Each front fender of a 1/64 toy tank carries a spare track link as decoration. Please design that link; one shape serves left and right, 200,000 a year.

The fender is painted zinc. Its face leans back 16 degrees from upright, and its wall is 1.0 thick. Two holes of 1.5 mm go through it horizontally, side by side, 4.4 apart. From the point midway between them, the free face reaches 4.7 to either side and 2.5 up and down the slope. Behind the wall, the edge of the lower hull's flange begins 2.3 behind that point and 0.8 above it; the track lies further back. In front, stay within 2 mm of the face.

The link is the foremost thing on the tank, so it meets the skirting board first: 150 g at 0.2 m/s. Used indoors. It must not come off in a child's fingers.

A bump pushes the link onto the fender, so the wall behind takes the blow and the fixing only has to resist fingers. Two pegs, 1.4 across in the 1.5 holes, place it and keep it from turning; glue holds it. They reach 1.3 behind the face, through the sloping wall and a little past it, with tapered ends to find the holes. The glue is an epoxy or a cyanoacrylate, as ABS cement does not take on zinc. The fender is masked under the link when it is painted, since glue on paint holds only as well as the paint.

The body is 8 x 4.2 and 1.1 thick, inside the free face on every side. Its back leans at the fender's 16 degrees while the pegs run level, so it goes on in a straight push.

To read as a track link, the front has two square pockets, 2.4 wide and 0.3 deep, each with a small raised pad, and a shallow groove between them. The pockets have 20 degree sides. The level body brings the front face 0.3 lower down the slope than the back, so this relief is centred 0.3 lower too, which leaves 0.4 at each end of the groove. Centred square to the back, it would leave only 0.1 between the groove and the top edge.

ABS, injection moulded: it glues well and takes this fine relief. The mould parts on the leaning back and opens along the pegs, so no slide is needed.

The part in FreeCAD (millimetres):

```python
"""Front block."""

import FreeCAD as App
import Part
from FreeCAD import Vector
from math import pi, radians, tan

LEFT, RIGHT = -1, 1
SIDES = (LEFT, RIGHT)
PEG = 1.4
FENDER_LEAN = 16
BLOCK_WIDTH = 8
BLOCK_HEIGHT = 4.2
BLOCK_PEGS = 4.4


def slope(angle):
    return tan(radians(angle))


def offset(plane, distance):
    return plane * App.Placement(Vector(0, 0, distance), App.Rotation())


def outline(width, height, r):
    """A rectangular face with round corners, centred on the XY plane."""
    corners = []
    for i, (x, y) in enumerate(((1, 1), (-1, 1), (-1, -1), (1, -1))):
        centre = Vector(x * (width / 2 - r), y * (height / 2 - r), 0)
        corners.append(Part.ArcOfCircle(Part.Circle(centre, Vector(0, 0, 1), r), i * pi / 2, (i + 1) * pi / 2))
    edges = []
    for corner, following in zip(corners, corners[1:] + corners[:1]):
        edges += [corner.toShape(), Part.makeLine(corner.EndPoint, following.StartPoint)]
    return Part.Face(Part.Wire(edges))


def pads(plane, boxes, depth, draft=0):
    """Rectangular pads or pockets, each given as (u from, u to, v from, v to), narrowing by the draft."""
    shapes = []
    for u0, u1, v0, v1 in boxes:
        wires = []
        for z in (0, depth):
            i = abs(z) * slope(draft)
            wires.append(Part.makePolygon([
                Vector(u0 + i, v0 + i, z),
                Vector(u1 - i, v0 + i, z),
                Vector(u1 - i, v1 - i, z),
                Vector(u0 + i, v1 - i, z),
                Vector(u0 + i, v0 + i, z),
            ]))
        shapes.append(Part.makeLoft(wires, True, True).transformed(plane.toMatrix()))
    return shapes


def around(centre, length, width):
    return centre[0] - length / 2, centre[0] + length / 2, centre[1] - width / 2, centre[1] + width / 2


def bosses(x, spots, d, depth, draft=0):
    """Round bosses along x, d across at their start."""
    tip = d / 2 - depth * slope(draft)
    shapes = []
    for y, z in spots:
        base = Vector(x, y, z)
        if draft:
            shapes.append(Part.makeCone(d / 2, tip, depth, base, Vector(1, 0, 0)))
        else:
            shapes.append(Part.makeCylinder(d / 2, depth, base, Vector(1, 0, 0)))
    return shapes


def make_front_block():
    """A spare track link on each fender."""
    lean = slope(FENDER_LEAN)
    face = App.Placement(Vector(0, 0, 0), App.Rotation(Vector(0, -1, 0), Vector(lean, 0, 1), Vector(-1, 0, lean), "ZXY"))
    pegs = [(t * BLOCK_PEGS / 2, 0) for t in SIDES]
    middle = -0.3  # of the front face, which the level body brings 1.1 x sin 16 degrees down the slope
    block = outline(BLOCK_WIDTH, BLOCK_HEIGHT, 0.3).transformed(face.toMatrix()).extrude(Vector(-1.1, 0, 0))
    block = block.cut(pads(offset(face, 1.06), [around((t * 1.9, middle), 2.4, 2.4) for t in SIDES], -0.3, 20))
    block = block.cut(pads(offset(face, 1.06), [around((0, middle), 0.6, BLOCK_HEIGHT - 0.8)], -0.2, 20))
    block = block.fuse(pads(offset(face, 0.7), [around((t * 1.9, middle), 1.2, 1.2) for t in SIDES], 0.3, 20))
    block = block.fuse(bosses(-0.4, pegs, PEG, 1.4))
    block = block.fuse(bosses(1, pegs, PEG, 0.3, 35))
    return block.removeSplitter()


result = make_front_block()
Part.show(result)
```
